An operator changes the coil of a heating head with a screwdriver, and this part is the right half of the coil's foot: it takes 304 A at 1 MHz, and water at up to 0.6 MPa, from the head to one coil tube. Measured from the middle of the head's flat contact face, the water port is 4.5 mm wide at x 11.5, z 0, sealed by an O-ring on the head's side, and M4 screws enter the head at x 10, z ±14.5. The 6 mm coil tube has its axis at x 5.25, z 0 and its end 54 mm ahead of the face. The left half mirrors this one across a 2 mm insulating strip, and an M3 nylon screw draws the two together 18 mm ahead and 20.5 mm below; 200 are needed a year.

Any inductance here takes voltage away from the coil. Two 6 mm tubes over these 60 mm would add about 28 nH. A fin 3 mm thick and up to 49 mm high, facing its twin across 2 mm, brings that down to roughly 5 nH. It tapers to 9 mm at the tip.

Brass mills cleanly, makes a firm contact face and takes the M3 thread for the nylon screw. Behind the fin's face, a pad 13 mm deep and 38 mm high carries the M4 screws. Their seats lie 11 mm from the contact face and are open to the pad's ends, so cutter and screw head get in.

The port and the coil tube are 6.25 mm apart sideways. One drilling slants across at 10° and meets a straight 5 mm bore from the tip, so no mouth needs a plug. The tube is brazed into a 6.1 mm socket, 6 mm deep, with at least 1.2 mm of wall.

The part in OpenSCAD (millimetres):

```openscad
// Right holder.

$fn = 96;
eps = 0.01;

CLEAR_M4 = 4.5;  // ISO 273 medium
POLE_GAP = 2;  // between the two poles
POLE_W = 16;  // each pole's width
FLANGE_R = 0.8;
HOLDER_H = 49;
HOLDER_FLANGE = 3;
HOLDER_PAD = 13;
HOLDER_PAD_H = 38;
HOLDER_L = 60;
FIN_T = 3;
FIN_KNEE = 17;
WEDGE_H = 15;
TIP_W = 8.5;
TIP_H = 9;
HOLDER_PAD_R = 5;
HOLDER_BLEND = 4.5;
HOLDER_SCREW_X = 10;
HOLDER_SCREW_Z = 14.5;
HOLDER_SEAT = 11;
HOLDER_SEAT_W = 11.1;
FIN_SCREW = [-18, -20.5];  // along and up, from the holder's back; the lower holder screws pass over it
PORT_X = 11.5;
WATERWAY = 4.5;
WATERWAY_KNEE = 35.5;
TIP_WATERWAY = 5;
SOCKET_DEEP = 6;
BRAZE_PLAY = 0.1;
LEAD_X = 5.25;
LEAD_D = 6;
SIDES = [1, -1];

POLE_IN = POLE_GAP / 2;
POLE_OUT = POLE_GAP / 2 + POLE_W;

SLANT = [LEAD_X - PORT_X, -WATERWAY_KNEE];  // the waterway from the port to the lead's axis
TIP_WATERWAY_L = HOLDER_L - WATERWAY_KNEE + 2;
fin_hole = 3;

fin_face = POLE_IN + FIN_T;
pad_flat = HOLDER_PAD_H / 2 - HOLDER_PAD_R;

// A hole of a 118 degree drill, up along z.
module drilled(d, deep) {
    rotate_extrude()
        polygon([[0, 0], [d / 2, 0], [d / 2, deep], [0, deep + 0.3 * d]]);
}

// Extrudes a profile drawn across the head, x to the right and z up, from y toward the coil.
module across(y, amount) {
    translate([0, y, 0]) rotate([90, 0, 0]) linear_extrude(amount) children();
}

// Extrudes a profile seen from the side, y along and z up, from the pole's inner face.
module from_side(amount) {
    translate([POLE_IN, 0, 0]) rotate([90, 0, 90]) linear_extrude(amount) children();
}

// Rounds the inner corners.
module blend(r) {
    offset(r = -r) offset(delta = r) children();
}

module wedge() {
    difference() {
        from_side(POLE_W)
            blend(HOLDER_BLEND)
                polygon([
                    [0, pad_flat], [-HOLDER_PAD, pad_flat],
                    [-HOLDER_PAD, WEDGE_H / 2], [-HOLDER_L, TIP_H / 2],
                    [-HOLDER_L, -TIP_H / 2], [-HOLDER_PAD, -WEDGE_H / 2],
                    [-HOLDER_PAD, -pad_flat], [0, -pad_flat]
                ]);
        // its slope to the tip
        linear_extrude(HOLDER_H, center = true)
            polygon([
                [POLE_OUT, -HOLDER_PAD], [POLE_IN + TIP_W, -HOLDER_L],
                [POLE_IN + TIP_W, -HOLDER_L - 1], [POLE_OUT + 1, -HOLDER_L - 1],
                [POLE_OUT + 1, -HOLDER_PAD]
            ]);
    }
}

module pad() {
    across(0, HOLDER_PAD)
        blend(HOLDER_BLEND) {
            hull() {
                translate([POLE_IN, -HOLDER_PAD_H / 2]) square([FIN_T, HOLDER_PAD_H]);
                for (s = SIDES)
                    translate([POLE_OUT - HOLDER_PAD_R, s * pad_flat]) circle(HOLDER_PAD_R);
            }
            translate([POLE_IN, -HOLDER_H / 2]) square([fin_face - POLE_IN, HOLDER_H]);
        }
}

module foot() {
    across(0, HOLDER_FLANGE)
        hull() {
            translate([POLE_IN, -HOLDER_H / 2]) square([FIN_T, HOLDER_H]);
            for (s = SIDES)
                translate([POLE_OUT - FLANGE_R, s * (HOLDER_H / 2 - FLANGE_R)]) circle(FLANGE_R);
        }
}

module fin() {
    from_side(FIN_T)
        difference() {
            polygon([
                [0, HOLDER_H / 2], [-FIN_KNEE, HOLDER_H / 2], [-HOLDER_L, TIP_H / 2],
                [-HOLDER_L, -TIP_H / 2], [-FIN_KNEE, -HOLDER_H / 2], [0, -HOLDER_H / 2]
            ]);
            translate(FIN_SCREW) circle(d = fin_hole);
        }
}

difference() {
    union() {
        wedge();
        pad();
        foot();
        fin();
    }

    for (s = SIDES) {
        // the screws' seats, open to the pad's ends
        across(-HOLDER_SEAT, HOLDER_L)
            hull()
                for (z = [HOLDER_H / 2, HOLDER_SCREW_Z])
                    translate([HOLDER_SCREW_X, s * z]) circle(d = HOLDER_SEAT_W);
        across(eps, HOLDER_SEAT + 2 * eps)
            translate([HOLDER_SCREW_X, s * HOLDER_SCREW_Z]) circle(d = CLEAR_M4);
    }

    // the lead's socket and the waterway behind it
    translate([LEAD_X, -HOLDER_L - eps, 0]) rotate([-90, 0, 0]) {
        cylinder(d = LEAD_D + BRAZE_PLAY, h = SOCKET_DEEP + eps);
        drilled(TIP_WATERWAY, TIP_WATERWAY_L + eps);
    }

    // the waterway from the port
    translate([PORT_X, 0, 0])
        rotate([0, 0, atan2(SLANT[0], -SLANT[1])])
            rotate([90, 0, 0])
                translate([0, 0, -1])
                    drilled(WATERWAY, norm(SLANT) + 1);
}
```
